- A drone's flight controller must be shielded from rotor vibration. It stands on four soft mounts, and this part goes between the mounts and the controller.
- Controller: 80 g, foot 44 × 98 mm, M4 clearance holes at (±14, ±42) from its centre.
- Mounts: silicone, 0.25 N/mm each, with M4 threads at the same four points.
- Disturbance: 23 Hz or more in empty hover, 35 Hz or more under load.
- Aim: controller and part together swing at less than half of the lower figure.
- Dry, under a hood; 30 a year.

Four mounts give 1,000 N/m. With the controller's 80 g alone they swing at √(1,000 / 0.08) / 2π = 17.8 Hz. That is too close to 23 Hz, and the mounts would amplify the shaking. The mounts are given, so I add mass.

The foot's outline, 44 × 98 mm, is the natural size for it. In 4 mm stainless steel it weighs about 0.135 kg. With controller and screws that makes 0.22 kg and 10.7 Hz, under half of 23 Hz. In aluminium it would have to be nearly 12 mm thick.

It is a laser-cut plate with 5 mm corners and four 4.5 mm holes, so one M4 screw at each corner passes through controller and plate into the mount. Stainless steel needs no coating.

The model, in build123d:

```python
"""Gyro plate. With the flight controller it puts 0.22 kg on the dampers."""

from build123d import *

CLEAR = {3: 3.4, 4: 4.5, 5: 5.5, 6: 6.6, 8: 8.5}
PILOT_SIZE = (44, 98)
DAMPER_AT = (14, 42)
DAMPED_T = 4
HIGH = (Align.CENTER, Align.CENTER, Align.MAX)


def corners(x, y):
    return [(i * x, j * y) for i in (-1, 1) for j in (-1, 1)]


def at(points, z=0, turn=Rot()):
    return [Pos(x, y, z) * turn for x, y in points]


def holes(places, d, depth):
    with Locations(*places):
        Cylinder(d / 2, depth, align=HIGH, mode=Mode.SUBTRACT)


with BuildPart() as plate:
    with BuildSketch():
        RectangleRounded(*PILOT_SIZE, 5)
    extrude(amount=DAMPED_T)
    holes(at(corners(*DAMPER_AT), DAMPED_T), CLEAR[4], DAMPED_T)

result = plate.part
```
